A child closes this band with one hand to hold a prosthesis's forearm shell down against 76 N, shared by its two sides, with sweaty skin on its inner face. From the wrist axis, the shell's side walls are 61 mm apart inside at 60 mm back, where the band's middle lies, and open toward the elbow by 6.5° each; each wall has a slot 3 mm wide and 56 mm long, centred 1.5 mm above the axis, with an 8 mm high bar of wall below it. The forearm there is 58 mm wide and 47 mm deep under the padded roof, its girth changes as the child grows, and 30 bands are needed a year.

One-handed closing and a changing girth call for hook-and-loop. I take double-sided tape, 1.5 mm thick and 51 mm wide, which passes the slots with room to spare, and turn its loops toward the skin.

The tape runs under the arm, out through the slot on each side, round the bar and back under the arm. There its ends lap, hooks on loops. Both ends go round a bar, so the shell is held without a buckle or a seam.

The lap is 57 mm long. Even if one layer took a whole side's 38 N, the shear on 57 × 51 mm would be 0.013 MPa.

The walls taper, so a straight band would wrinkle at one edge. The tape is cut in a shallow bow from wider stock, and then it and its lap lie flat on the arm.

CAD program (CadQuery, mm):

```python
"""Forearm strap."""

import math
import cadquery as cq

ARM_IN = 25.5
TAPER_FROM, TAPER = -16, 6.5
SLOT_MIDDLE = -47
LOWER_SLOT_Z = 1.5
TAPE = 1.5
TAPE_WIDTH = 51
TAPE_LAYER = TAPE + 0.1
CUFF_STRAP_DROP = -30


def sin(degrees):
    return math.sin(math.radians(degrees))


def cos(degrees):
    return math.cos(math.radians(degrees))


def tan(degrees):
    return math.tan(math.radians(degrees))


WALL_AT = ARM_IN * cos(TAPER)


def cuff_strap_end(layer):
    """From under the arm out through a slot, round its bar and back under the arm as that layer; beyond the middle it laps on up the other side."""
    drop, radius = CUFF_STRAP_DROP - layer * TAPE_LAYER, STRAP_R + layer * TAPE_LAYER
    back, lap = (STRAP_IN - STRAP_R + radius * tan(angle / 2) for angle in (STRAP_RETURN, STRAP_LAP))
    tail = radius * tan(STRAP_LAP / 2) + 1
    return [[(PAST_MIDDLE, CUFF_STRAP_DROP, 0), (STRAP_IN, CUFF_STRAP_DROP, STRAP_R), (STRAP_IN, LOWER_SLOT_Z, 1.5 * TAPE), (STRAP_OUT, LOWER_SLOT_Z, 3),
             (STRAP_OUT, drop + (STRAP_OUT - back) * tan(STRAP_RETURN), 8), (back, drop, radius), (PAST_MIDDLE, drop, 0)],
            [(PAST_MIDDLE, drop, 0), (lap, drop, radius), (lap + tail * cos(STRAP_LAP), drop + tail * sin(STRAP_LAP), 0)]]


PAST_MIDDLE = -15  # lines along a tapered wall reach so far, and are cut off in the middle
STRAP_IN, STRAP_OUT, STRAP_R, STRAP_RETURN, STRAP_LAP = WALL_AT - TAPE / 2, WALL_AT + 9, 20, 50, 45
CUFF_STRAP_ENDS = [cuff_strap_end(layer) for layer in (1, 2)]  # the lap is 57 mm long, measured along the tape


def sheet_sides(line, thickness):
    """Both sides of a sheet along a middle line: its start, the two ends of each bend, and its end."""
    corners = [cq.Vector(x, z, 0) for x, z, _ in line]
    directions = [(b - a).normalized() for a, b in zip(corners, corners[1:])]
    stops = [(corners[0], directions[0])]
    for corner, (_, _, radius), before, after in zip(corners[1:-1], line[1:-1], directions, directions[1:]):
        length = radius * math.tan(before.getAngle(after) / 2)
        stops += [(corner - before * length, before), (corner + after * length, after)]
    stops.append((corners[-1], directions[-1]))
    return [[(p.x - d.y * offset, p.y + d.x * offset) for p, d in stops] for offset in (thickness / 2, -thickness / 2)]


def sheet_run(line, thickness):
    """A strip of sheet along one middle line, on the thumb's side."""
    left, right = sheet_sides(line, thickness)
    outline = cq.Workplane("XZ", origin=(0, SLOT_MIDDLE + TAPE_WIDTH / 2, 0)).moveTo(*right[0])
    for side in (left, right[::-1]):
        outline = outline.lineTo(*side[0])
        for bend_start, bend_end in zip(side[1:-1:2], side[2:-1:2]):
            outline = outline.lineTo(*bend_start).tangentArcPoint(bend_end, relative=False)
        outline = outline.lineTo(*side[-1])
    return (
        outline.close()
        .extrude(TAPE_WIDTH)
        # along the gauntlet's thumb-side wall
        .rotate((0, 0, 0), (0, 0, 1), TAPER)
        .translate((0, TAPER_FROM, 0))
        .intersect(cq.Workplane("XY").box(100, 300, 200, centered=(False, True, True)))
    )


sheet = cq.Workplane("XY")
for first, lines in enumerate(CUFF_STRAP_ENDS):
    for crossings, line in enumerate(lines, first):
        run = sheet_run(line, TAPE)
        sheet = sheet.union(run.mirror("YZ") if crossings % 2 else run)

result = sheet
```
